- The arm that turns a servo's rotation into the pull of a push rod, in model cars.
- Datum: top of the case's boss, z = 0. The arm must turn clear of it and stay, with its screw, below z 9.
- Shaft: plastic, 25-tooth spline, 5.9 mm over the teeth and 5.4 mm at the root, z 0.2 to 3.4.
- Held by a 2.6 x 10 mm screw into the shaft's end; head 4.9 mm across and 2.2 mm high.
- Rod ends: 1.2 mm. Users want a choice of radii from about 8 to 18 mm, and fine setting of the neutral angle.
- Worst load: 0.40 N m at stall, about 22 N at 18 mm, either way.
- Fitted by hand; dust, damp and up to 50 °C.
- 100,000 a year.

Four arms give the user both kinds of choice. Two have four holes and two have five, at nine different radii from 7.3 to 18.5 mm. One spline tooth is 14.4 deg, but 25 does not divide by four. Refitting the horn a quarter turn round therefore shifts the arms by 3.6 deg.

Glass-filled nylon is stiff enough to be thin and moulds the fine spline directly. The arms are 1.9 mm thick and taper from 7.2 mm at the centre to 3.7 mm at the tip, following the bending. With 22 N at the outer hole, the stress where an arm leaves the hub is about 23 MPa. A 2 mm radius fills each crotch.

The hub stands 0.3 mm clear of the boss. Its socket is 0.02 mm tight on the spline, so a thumb can push it home without leaving play. The screw holds it there, with its head in a recess 2 mm deep. The holes are 1.3 mm, a free fit for the rod ends.

The model, in build123d:

```python
"""Horn. z = 0 is the hub's underside, 0.3 mm above the top of the case's boss.

HORN_Z and SPLINE_TOP count from a level in the case 14.6 mm below the top of the boss.
"""

from math import cos, radians, sin
from build123d import *

DRAFT = 0.5
LEAD_IN = 0.3
ROOT_R = 0.3
SPLINE_TEETH = 25
SPLINE_D = 5.9
SPLINE_ROOT_D = 5.4
SPLINE_TOP = 18
HORN_Z = 14.9
HORN_H = 6
ARM_T = 1.9
ARM_ROOT_W, ARM_TIP_W, ARM_TIP_R, CROTCH_R, ARM_HOLE_D = 7.2, 3.7, 1.7, 2, 1.3
SHORT_ARM, LONG_ARM = (20.3, 4, 9.1, 3), (20.8, 5, 7.3, 2.8)  # length, holes, first hole, pitch
HUB_D, COLLAR_D, COLLAR_H, HORN_RECESS_D, HORN_RECESS_H = 8.3, 8.7, 1.2, 6.1, 2
HUB_FLUTES, HUB_FLUTE_H = 48, 0.08
HORN_CLEAR_D = 2.8
SPLINE_GRIP = 0.02
UP = (Align.CENTER, Align.CENTER, Align.MIN)


def level(z):
    return Plane.XY.offset(z)


def polar(radius, angle):
    return radius * cos(radians(angle)), radius * sin(radians(angle))


def edges_at(builder, z):
    return [e for e in builder.edges() if all(abs((e @ t).Z - z) < 0.001 for t in (0, 0.5, 1))]


def round_form(*corners):
    """A body of revolution about z through (diameter, z) corners, closed on the axis."""
    with BuildPart() as form:
        with BuildSketch(Plane.XZ):
            with BuildLine():
                Polyline((0, corners[0][1]), *[(d / 2, z) for d, z in corners], (0, corners[-1][1]), close=True)
            make_face()
        revolve(axis=Axis.Z)
    return form.part


def spline_plan(play, tooth_at):
    step = 360 / SPLINE_TEETH
    tooth = ((SPLINE_ROOT_D, -0.4), (SPLINE_D, -0.1), (SPLINE_D, 0.1), (SPLINE_ROOT_D, 0.4))
    with BuildSketch() as plan:
        Polygon(*[polar((d + play) / 2, tooth_at + (k + part) * step) for k in range(SPLINE_TEETH) for d, part in tooth], align=None)
    return plan.sketch


under = HORN_H - ARM_T
with BuildPart() as horn:
    with BuildSketch(level(under)) as arms:
        for (length, *_), turn in ((SHORT_ARM, 0), (LONG_ARM, 90)):
            edge = [(length, ARM_TIP_W / 2), (0, ARM_ROOT_W / 2), (-length, ARM_TIP_W / 2)]
            Polygon(*edge, *[(-x, -y) for x, y in edge], align=None, rotation=turn)
        fillet([v for v in arms.vertices() if Vector(v.X, v.Y).length > ARM_ROOT_W], ARM_TIP_R)
        fillet([v for v in arms.vertices() if Vector(v.X, v.Y).length < ARM_ROOT_W], CROTCH_R)
    extrude(amount=ARM_T, taper=DRAFT)
    fillet(horn.edges().group_by(Axis.Z)[-1], 0.15)
    add(round_form((HUB_D - 2 * LEAD_IN, 0), (HUB_D, LEAD_IN), (HUB_D + 0.1, under - COLLAR_H), (COLLAR_D, under - COLLAR_H), (COLLAR_D, under)))
    fillet([e for e in edges_at(horn, under) if e.is_closed], ROOT_R)
    with BuildSketch():
        with PolarLocations(HUB_D / 2 + HUB_FLUTE_H, HUB_FLUTES):
            Circle(2 * HUB_FLUTE_H)
    extrude(amount=under - COLLAR_H, mode=Mode.SUBTRACT)
    for (_, holes, first, pitch), turn in ((SHORT_ARM, 0), (LONG_ARM, 90)):
        with Locations([polar(first + k * pitch, turn + half) for k in range(holes) for half in (0, 180)]):
            Cylinder(ARM_HOLE_D / 2, HORN_H, align=UP, mode=Mode.SUBTRACT)
    add(round_form((HORN_RECESS_D, HORN_H), (HORN_RECESS_D, HORN_H - HORN_RECESS_H), (HORN_CLEAR_D, HORN_H - HORN_RECESS_H), (HORN_CLEAR_D, 0)), mode=Mode.SUBTRACT)
    extrude(spline_plan(-SPLINE_GRIP, 0), SPLINE_TOP - HORN_Z, mode=Mode.SUBTRACT)
    add(round_form((SPLINE_D + 0.4, 0), (SPLINE_ROOT_D - 0.2, 0.55)), mode=Mode.SUBTRACT)

result = horn.part
```
